The red stop lid on a robotic mower tips about a pivot near its front edge. This part joins the lid to that pivot. Datum: x rearward, y from the machine's middle, z above ground, in mm.

- Pivot axis at x 50, z 416. Two shoulder screws come in from the sides; their shoulders end at y ±57, and M5 threads go on 6 mm inward. The shoulders are 6 mm thick and 65 long, and turn in the shell's bushes with 0.4 mm of end play.
- The lid offers four bosses for 2.9 mm tapping screws, facing down at z 428: x 47 and 69, y ±47.
- Inside the lid there is room from x 36.5 rearward and out to y ±58.
- The shell's floor lies at z 397 below. The lid opens 98° and must not touch it.
- People hit the lid with a flat hand; allow 100 N.
- Rain and wet clippings; 800 a year.

Both pivot screws must share one axis, so I make the two ears from a single strip instead of two loose brackets. It is 1.9 mm stainless 304, laser-cut and folded: it lives in the wet, and 800 a year don't call for a press tool.

The flat lies against the lid's bosses at z 428, with four 3.4 mm holes. Two of them are ahead of the pivot and two behind it, so the lid can't rock on its screws.

The ears fold down at y ±57, where the brief ends the screws' shoulders. A sheet this thin holds too little M5 thread, so each ear has a 6.35 mm hole for a pressed-in nut. It must be one of precipitation-hardened stainless: the ordinary ones are too soft to bite into 304. Round the pivot the ear is 20 mm deep; toward the rear it rises to 11 mm. Its front corners stay within 15 mm of the axis, so they clear the floor 19 mm below as the lid swings open.

The 6 mm shoulders slip into the 6.35 mm holes and seat on the nuts. A nut's neck fills only 0.9 mm of the 1.9 mm sheet, so shoulders 65 mm long would seat 1 mm too deep, 0.6 mm more than the end play allows, and pinch the lid. I therefore ask the designer of the hinge screws for shoulders 66 mm long, with the same M5 thread. They end at y ±56, on the nuts; their heads stay at y ±122, and the 0.4 mm of end play is kept. Until the screws are changed, no lid may be fitted with this strip. The model below draws only the strip, whose holes let these shoulders in.

The model, in build123d:

```python
"""Hinge strip."""

from math import hypot
from build123d import *

SIDES = (-1, 1)
CUT = Mode.SUBTRACT
UP = (0, 0, 1)
DOWN = (0, 0, -1)
RIGHT = (0, 1, 0)
PLATE, SHEET, STRIP = 3.04, 1.9, 1.52  # stock thicknesses
BEND_R = {PLATE: 4, SHEET: 2, STRIP: 2}
CLEAR = {3: 3.4, 4: 4.5, 5: 5.5, 6: 6.6, 8: 9}
CLINCH_HOLE = {4: 5.41, 5: 6.35, 6: 8.75}  # self-clinching nuts


def level(z):
    return Plane.XY.offset(z)


def outline(points):
    """A face through corners (u, v) or (u, v, radius)."""
    face = Face(Wire.make_polygon([p[:2] for p in points]))
    for p in points:
        if len(p) > 2 and p[2]:
            face = face.fillet_2d(p[2], [min(face.vertices(), key=lambda v: hypot(v.X - p[0], v.Y - p[1]))])
    return face if face.normal_at().Z > 0 else -face


def oblong(u0, u1, v0, v1, r=0):
    return [(u0, v0, r), (u1, v0, r), (u1, v1, r), (u0, v1, r)]


def slab(plane, points, thickness, mode=Mode.ADD, taper=0):
    extrude(plane * outline(points), thickness, dir=plane.z_dir, taper=taper, mode=mode)


def pierce(points, d, way=UP, reach=4):
    """Holes through the sheet at each point."""
    add([Solid.make_cylinder(d / 2, 2 * reach, Plane(Vector(p) - Vector(way) * reach, z_dir=way)) for p in points], mode=CUT)


def flange(a, b, out, up, height, t=PLATE, corner=3, shape=None):
    """A wall bent square along the outside corner line a to b; the sheet runs out to it and turns up. shape: its corners (along, up) if it isn't plain."""
    a, b, out, up, r = Vector(a), Vector(b), Vector(out), Vector(up), BEND_R[t]
    centre, run = a + (up - out) * (r + t), b - a
    slant = (out - up).normalized()
    arcs = [Edge.make_three_point_arc(centre - up * k, centre + slant * k, centre + out * k) for k in (r, r + t)]
    add(Solid.extrude(Face(Wire([*arcs, Edge.make_line(arcs[0] @ 0, arcs[1] @ 0), Edge.make_line(arcs[0] @ 1, arcs[1] @ 1)])), run))
    wall = Plane(a, run.normalized(), run.normalized().cross(up))
    corners = [(0, r + t), (run.length, r + t), *(shape or [(run.length, height, corner), (0, height, corner)])]
    extrude(wall * outline(corners), t, dir=-out)


def lying(points, z):
    return [(x, y, z) for x, y in points]


LID_HINGE = (50, 416)
LID_STRIP_X, LID_STRIP_Z, LID_EAR_Y = (42, 75), 428, 57
LID_STRIP_SCREWS = [(x, s * 47) for x in (47, 69) for s in SIDES]  # on both sides of the hinge

(x0, x1), edge = LID_STRIP_X, LID_EAR_Y - SHEET - BEND_R[SHEET]
with BuildPart() as strip:
    slab(level(LID_STRIP_Z - SHEET), oblong(x0, x1, -edge, edge), SHEET)
    for s in SIDES:
        flange((x0, s * LID_EAR_Y, LID_STRIP_Z), (x1, s * LID_EAR_Y, LID_STRIP_Z), (0, s, 0), DOWN, 20, SHEET, shape=[(x1 - x0, 11, 2), (15, 20, 4), (0, 20, 6)])
    pierce([(LID_HINGE[0], s * LID_EAR_Y, LID_HINGE[1]) for s in SIDES], CLINCH_HOLE[5], RIGHT)
    pierce(lying(LID_STRIP_SCREWS, LID_STRIP_Z), CLEAR[3])

result = strip.part
```
